This is the right wall of a tracked robot's hull, 75 kg, outdoors; one a year. Coordinates are mm back from the front axle and up from the ground.

Sheets screw to the bottom, the top and the front slope of the outline (−100,156) (−100,84) (−62,46) (671,46) (709,84) (709,312) (430,351) (95,351). M4 threads square into these edges, by distance back: bottom −14 to 626, every 80; top 123/203/283/466.2/552.4/638.5; slope −90.1/−68.9/16.7.

Front axle (0,124): spigot 56, six M6 on 74, the first level. Rear bearings (609,124): M6 at 52 × 68, 32 sleeve, sliding 10; jack M5 (680.5,124±18). Motor, sliding 14 level: M6 (442.4,62.5) (434.8,89.4) (525.2,100.4).

Crossbars, two M5 15 apart: level (−44,54) (370,51) (653,54) (145,217) (410,217) (672,217) (400,346); 8° down (681.4,310.6); upright (−92,124) (701,275) (107.5,336). 4 mm dowels in the first three and (701,275).

Shelf, 245 up: M5 15/55/95. Gearbox bed, 69 up: M5 150.4/167.4/219.4/236.4, 5 mm dowels 135.4/251.4. Belt skids: M8 (204.5,69) (404.5,69). Tail: a 24 mm sling eye (721,220).

Everything hangs on this wall, and sheets screw into its edges. An M4 thread in the edge wants metal on both sides, so I take 10 mm plate, which leaves 3 mm each way. It is 6061, laser-cut to outline, then milled and drilled.

Solid, it would be heavy. Pockets 8 deep go into the inner face wherever no bar, axle or screw needs the thickness. Their 2 mm floors keep the wall closed against dust, and the outer face stays flat for the bearing block. Corners of 9 mm radius let a stout cutter do them all.

The front axle's bore is held to H8, since it sets the wheel's line; the dowel holes square this wall to the opposite one. The rear sleeve passes a slot 34 high with 10 of travel, so it clears by 1 mm above and below. The motor's three slots are 7.2 wide and run level. The sling eye sits in a rounded ear that leaves an 11 mm ring round the hole. The edges of eye and ear are square, and would cut a rope or textile sling under load. So each eye carries a 0.5 t steel bow shackle with an 8 mm pin; its 12 mm jaw leaves 1 mm on each side of the plate. It stays on, with its pin wired so that the tracks can't shake it loose, and the sling goes on the shackle, never through the plate.

The part in CadQuery (millimetres):

```python
"""Side plate right."""

import math
import cadquery as cq

CLEAR = {3: 3.4, 4: 4.5, 5: 5.5, 6: 6.6, 8: 9}  # clearance holes
FRAME_DOWEL, BED_DOWEL = (4, 16), (5, 20)  # ISO 2338
PLATE, SHEET, BEND_R = 10, 3, 3
AXLE_Z = 124
BELT_PITCH = 14
WHEEL_TEETH = 48
MAIN_BELT_TEETH = 135
WHEEL_R = WHEEL_TEETH * BELT_PITCH / 2 / math.pi
HALF_TOOTH = 180 / WHEEL_TEETH
GUIDE_POSTS = 200
GUIDE_RISE = 55
CHAIN_PITCH = 12.7
BIG_TEETH, SMALL_TEETH, PINION_TEETH, FLIPPER_LINKS, TRACK_LINKS = 30, 15, 12, 52, 44
BIG_R, SMALL_R, PINION_R = (CHAIN_PITCH / 2 / math.sin(math.pi / n) for n in (BIG_TEETH, SMALL_TEETH, PINION_TEETH))
MOTOR_TURN = HALF_TOOTH + 192  # from the rear axle to the track motor
NOSE_Y = -100
NOSE_LOW = 84
NOSE_HIGH = 156
BELLY_Z = 46
DECK_Z = 354
DECK_Y = 100
KNEE_Y, TAIL_Y, TAIL_SLOPE = 430, 709, 8
CORNER = NOSE_LOW - BELLY_Z
TAIL_Z = DECK_Z - (TAIL_Y - KNEE_Y) * math.tan(math.radians(TAIL_SLOPE))
FLOOR_Y = (NOSE_Y + CORNER + SHEET, TAIL_Y - CORNER - SHEET)  # the floor laps under nose, tail wall and side plates, bedded on sealant
FLOOR_EDGE_Y, DECK_EDGE_Y, TAIL_EDGE_S, EDGE_TAP = range(-14, 627, 80), (123, 203, 283), (37, 124, 211), 10  # screws into the side plates' edges
BAR_W = 30
BAR_T = 15
CROSS_BAR_T = 10
BAR_ROWS = 15
END_TAP = 15
FLOOR_BAR_Y, TRAY_BARS_Y, DECK_BAR_Y, TAIL_BAR_S, WALL_BAR_Z = 370, (145, 410, 672), 400, 255, 275
SHELF_Z = 250
SHELF_SCREWS_Y = (15, 55, 95)
TOW_EYE, TOW_EYE_D, TOW_EAR_D = (721, 220), 24, 46  # for the shackle that takes a rope or a lifting sling
POCKET_DEPTH, POCKET_R = 8, 9
POCKETS = [(62, 112, 258, 306), (126, 200, 228, 346), (206, 280, 228, 346), (286, 378, 228, 346), (384, 464, 228, 336), (470, 550, 228, 328), (556, 636, 228, 316), (642, 692, 228, 296),
           (-84, -50, 84, 148), (-10, 122, 178, 232), (54, 120, 62, 172), (126, 180, 82, 208), (186, 258, 82, 164), (210, 258, 170, 222), (264, 324, 62, 222), (330, 392, 62, 222),
           (468, 508, 62, 222), (514, 566, 186, 222), (572, 650, 170, 222), (572, 668, 62, 82), (656, 700, 154, 192)]  # from and to, first back, then up; on the inner face
MOTOR_POCKETS = [(398, 462, 108, 164), (430, 462, 170, 222), (514, 566, 114, 180), (514, 566, 62, 88)]  # clear of the motor's slots
RAIL_SCREWS = (14, 44, 165)
TRAY_Z = 225
STUB_SCREWS = 74
STUB_SHOULDER = 56
JACK_SCREWS = 36
HOUSING_SCREWS = (52, 68)
HOUSING_TRAVEL = 10
REAR_JACK_S = 64
SLEEVE_D = 32
MOTOR_POSTS = ((44, 14), (44, -14), (-46, 0))
MOTOR_ADJUST = 14
ADJUST_W = 7.2
BED_SCREWS = (-43, -26, 26, 43)
BED_DOWELS = (-58, 58)
WORMS = {30: (30, 40, 57, 40, 28, 14, 55, 65, (54, 44), 55, 55, 47, 4), 40: (40, 50, 71.5, 50, 35.5, 18, 60, 75, (70, 60), 70, 70, 57, 5)}
SIDES = (1, -1)


def circle_of(d, count):
    turns = [2 * math.pi * k / count for k in range(count)]
    return [(d / 2 * math.cos(a), d / 2 * math.sin(a)) for a in turns]


def corners(w, h, at=(0, 0)):
    return [(at[0] + i * w / 2, at[1] + j * h / 2) for i in SIDES for j in SIDES]


def pair(w, y=0):
    return [(w / 2, y), (-w / 2, y)]


def frame(x, y, turn=0):
    return cq.Location((x, y, 0), (0, 0, 1), turn)


def spot(place, point=(0, 0)):
    return (place * frame(*point)).toTuple()[0][:2]


def drill(body, places, d, depth):
    """Blind holes into the plate's edge, down the -y of each place."""
    hole = cq.Workplane("XZ", origin=(0, 0, PLATE / 2)).circle(d / 2).extrude(depth).val()
    for place in places:
        body = body.cut(cq.Workplane(obj=hole.moved(place)))
    return body


def centres(wheels, pitch, count):
    """The distance at which a belt or chain of count pitches is taut on wheels (radius, teeth, radius, teeth)."""
    r1, n1, r2, n2 = wheels
    span = count * pitch / 3
    for _ in range(20):
        lean = math.asin((r1 - r2) / span)
        span = (count - (n1 + n2) / 2 - (n1 - n2) * lean / math.pi) * pitch / 2 / math.cos(lean)
    return span


MAIN_LOOP = ((WHEEL_R, WHEEL_TEETH, WHEEL_R, WHEEL_TEETH), BELT_PITCH, MAIN_BELT_TEETH)
FLIPPER_CHAIN = ((BIG_R, BIG_TEETH, PINION_R, PINION_TEETH), CHAIN_PITCH, FLIPPER_LINKS)
TRACK_CHAIN = ((BIG_R, BIG_TEETH, SMALL_R, SMALL_TEETH), CHAIN_PITCH, TRACK_LINKS)
REAR_Y = centres(*MAIN_LOOP)
FLIPPER_BOX_Y, MOTOR_SPAN = centres(*FLIPPER_CHAIN), centres(*TRACK_CHAIN)
TAIL = frame(KNEE_Y, DECK_Z, -TAIL_SLOPE)
SLOPE = frame(NOSE_Y, NOSE_HIGH, 45)
BAR_LIFT = SHEET + CROSS_BAR_T / 2
FRONT_BAR = frame(NOSE_Y + BAR_LIFT, AXLE_Z, 90)
TOP_BAR = frame(DECK_Y + BAR_T / 2, DECK_Z - SHEET - BAR_W / 2, 90)
FLOOR_Z = BELLY_Z - SHEET
LOWER_BARS = [*[frame(y, z + BAR_LIFT, 180) for y, z in ((FLOOR_Y[0] + BAR_W / 2, BELLY_Z), (FLOOR_BAR_Y, FLOOR_Z), (FLOOR_Y[1] - BAR_W / 2, BELLY_Z))],
              frame(TAIL_Y - BAR_LIFT, WALL_BAR_Z, -90)]  # at the nose's seam, mid floor, at the tail's seam, on the tail wall
TRAY_BARS = [frame(y, TRAY_Z - BAR_LIFT) for y in TRAY_BARS_Y]
DECK_BARS = [frame(DECK_BAR_Y, DECK_Z - BAR_LIFT), TAIL * frame(TAIL_BAR_S, -BAR_LIFT)]
CROSS_BARS = LOWER_BARS + [FRONT_BAR] + TRAY_BARS + DECK_BARS
BED_Z = AXLE_Z - WORMS[40][1]
MOTOR_PLACE = frame(REAR_Y, AXLE_Z, MOTOR_TURN) * frame(MOTOR_SPAN, 0)
FRAME_SCREWS = [spot(bar, p) for bar in CROSS_BARS + [TOP_BAR] for p in pair(BAR_ROWS)] + [(y, SHELF_Z - PLATE / 2) for y in SHELF_SCREWS_Y]
BED_SCREW_HOLES, BED_DOWEL_HOLES = ([(FLIPPER_BOX_Y + y, BED_Z - PLATE / 2) for y in row] for row in (BED_SCREWS, BED_DOWELS))
DOWELS = [spot(bar) for bar in LOWER_BARS]  # they square the hull, and so bring the axles into line
POSTS = [(REAR_Y / 2 + s * GUIDE_POSTS / 2, AXLE_Z - GUIDE_RISE) for s in SIDES]
REAR_JACK = (REAR_Y + REAR_JACK_S + BAR_T / 2, AXLE_Z)
JACK_HOLES = [(REAR_JACK[0], REAR_JACK[1] + s * JACK_SCREWS / 2) for s in SIDES]
DECK_EDGE = [frame(y, DECK_Z) for y in DECK_EDGE_Y] + [TAIL * frame(s, 0) for s in TAIL_EDGE_S]  # the deck laps over the side plates, bedded on sealant
UNDER_TAIL = TAIL_Z - SHEET / math.cos(math.radians(TAIL_SLOPE))

top = DECK_Z - SHEET
tail_corner = cq.selectors.NearestToPointSelector((TAIL_Y, UNDER_TAIL, PLATE / 2))
plate = (
    cq.Workplane("XY", origin=(0, 0, PLATE))
    .polyline([(NOSE_Y, NOSE_HIGH), (NOSE_Y, NOSE_LOW), (NOSE_Y + CORNER, BELLY_Z), (TAIL_Y - CORNER, BELLY_Z), (TAIL_Y, NOSE_LOW),
               (TAIL_Y, UNDER_TAIL), (KNEE_Y - SHEET * math.tan(math.radians(TAIL_SLOPE / 2)), top), (NOSE_Y + top - NOSE_HIGH, top)])
    .close()
    .extrude(-PLATE)
    .edges(cq.selectors.ParallelDirSelector(cq.Vector(0, 0, 1)) - tail_corner)
    .fillet(BEND_R + SHEET)
    .pushPoints([(TOW_EYE[0] - TOW_EAR_D / 2, TOW_EYE[1])])
    .slot2D(2 * TOW_EAR_D, TOW_EAR_D)
    .extrude(-PLATE)
    .pushPoints([(REAR_Y, AXLE_Z)])
    .slot2D(HOUSING_TRAVEL + SLEEVE_D + 2, SLEEVE_D + 2)
    .cutThruAll()
    .pushPoints([spot(MOTOR_PLACE, p) for p in MOTOR_POSTS])  # the track motor slides to tighten its chain
    .slot2D(MOTOR_ADJUST + ADJUST_W, ADJUST_W)
    .cutThruAll()
)

for x0, x1, y0, y1 in POCKETS + MOTOR_POCKETS:
    pocket = (
        cq.Workplane("XY", origin=((x0 + x1) / 2, (y0 + y1) / 2, 0))
        .rect(x1 - x0, y1 - y0)
        .extrude(POCKET_DEPTH)
        .edges("|Z")
        .fillet(POCKET_R)
    )
    plate = plate.cut(pocket)

plate = (
    plate
    .pushPoints([(0, AXLE_Z)]).hole(STUB_SHOULDER)
    .pushPoints([(y, AXLE_Z + z) for y, z in circle_of(STUB_SCREWS, 6)]).hole(CLEAR[6])
    .pushPoints(FRAME_SCREWS + BED_SCREW_HOLES).hole(CLEAR[5])
    .pushPoints(DOWELS).hole(FRAME_DOWEL[0])
    .pushPoints(BED_DOWEL_HOLES).hole(BED_DOWEL[0])
    .pushPoints([TOW_EYE]).hole(TOW_EYE_D)
    .pushPoints(POSTS).hole(8)
    .pushPoints(corners(*HOUSING_SCREWS, (REAR_Y, AXLE_Z))).hole(6)
    .pushPoints(JACK_HOLES).hole(5)
)

plate = drill(plate, [SLOPE * frame(s, 0) for s in RAIL_SCREWS], 4, END_TAP - 2)
plate = drill(plate, [frame(y, BELLY_Z, 180) for y in FLOOR_EDGE_Y], 4, EDGE_TAP)
plate = drill(plate, [edge * frame(0, -SHEET) for edge in DECK_EDGE], 4, EDGE_TAP - 2)

result = plate
```
